- A greased worm wheel turns inside a rover's body, among cables and boards. Its lower half is already enclosed. This part closes the top, so that grease stays in and leads stay out.
- Datum: the wheel's axis, at the middle of the enclosure.
- Wheel: 82.5 mm across and 22 wide, hub 40 across and 44 long. Beyond the hub, the turning parts reach 15.5 mm above the axis.
- Two plates, 10 mm thick, stand along the axis with inner faces 43 mm from it. Their tops are 16 mm above it, each with one M4 thread, 10 deep, at 48 mm from the axis and midway between the bearing plates.
- Two bearing plates close the ends, 66 mm apart, and stand higher than these tops.
- A lid lies 56 mm above the axis.
- No load but its own weight and jolts.
- Quantity: one a year.

Nothing pulls on this cover; it only has to follow the wheel closely and sit tight on two plates. A drum segment with flat feet does that in one piece. For a single part I have it sintered from nylon powder: no tool, and PA12 stands grease.

The inside radius is 43 mm, which leaves 1.75 mm round the wheel. With a 2.5 mm wall the top comes to 45.5 mm above the axis, about 10 mm under the lid, so leads can pass over it.

The part is 65.4 mm long and drops between the bearing plates with 0.3 mm at each end. Its end walls start at the level of the plate tops, 16 mm up, so the turning parts at 15.5 mm pass beneath them and the walls need no shaft holes.

The feet are 3 mm thick and reach across both plates, 106 mm in all. One M4 screw at each side holds them, through 4.5 mm holes.

The part in CadQuery (millimetres):

```python
"""Worm hood. It lies on the two plates (bulkheads), between the bearing plates (cheeks), and closes the worm wheel's grease room.

z = 0 is the level of the plate tops, 16 mm above the wheel's axis, which runs along y.
"""

import math

import cadquery as cq

BELLY = 24
SHEET = 2
FLOOR = BELLY + SHEET
CLEAR = {3: 3.4, 4: 4.5, 5: 5.5, 6: 6.6}


def grid(xs, ys):
    return [(x, y) for x in xs for y in ys]


BULKHEAD_X, BULKHEAD_T, BULKHEAD_H = {-1: 43, 1: 48}, 10, 46  # middle of each plate from the wheel's axis: the 48 applies here; then thickness and height
PIVOT_Z = 56
CHEEK_T = 15
CHEEK_SIDES = (32, 128)
CHEEK_W = 2 * BULKHEAD_X[1] - BULKHEAD_T
HOOD_R = 43
HOOD_WALL = 2.5


def bulkheads(side):
    return -BULKHEAD_X[side], BULKHEAD_X[side]


HUB_BLOCK_L = CHEEK_SIDES[1] - CHEEK_SIDES[0]
HOOD_SCREWS, HOOD_FOOT = grid(bulkheads(1), (0,)), 3

length, axis_z = HUB_BLOCK_L - 2 * CHEEK_T - 0.6, PIVOT_Z - FLOOR - BULKHEAD_H


def dome(r, width):
    """The part above z = 0 of a cylinder about the wheel's axis."""
    x = math.sqrt(r**2 - axis_z**2)
    return (
        cq.Workplane("XZ")
        .moveTo(-x, 0)
        .threePointArc((0, axis_z + r), (x, 0))
        .close()
        .extrude(width / 2, both=True)
    )


hood = (
    cq.Workplane("XY")
    .box(CHEEK_W + 2 * BULKHEAD_T, length, HOOD_FOOT, centered=(True, True, False))
    .union(dome(HOOD_R + HOOD_WALL, length))
    .cut(dome(HOOD_R, length - 2 * HOOD_WALL))
    .cut(cq.Workplane("XY").pushPoints(HOOD_SCREWS).circle(CLEAR[4] / 2).extrude(HOOD_FOOT))
)

result = hood
```
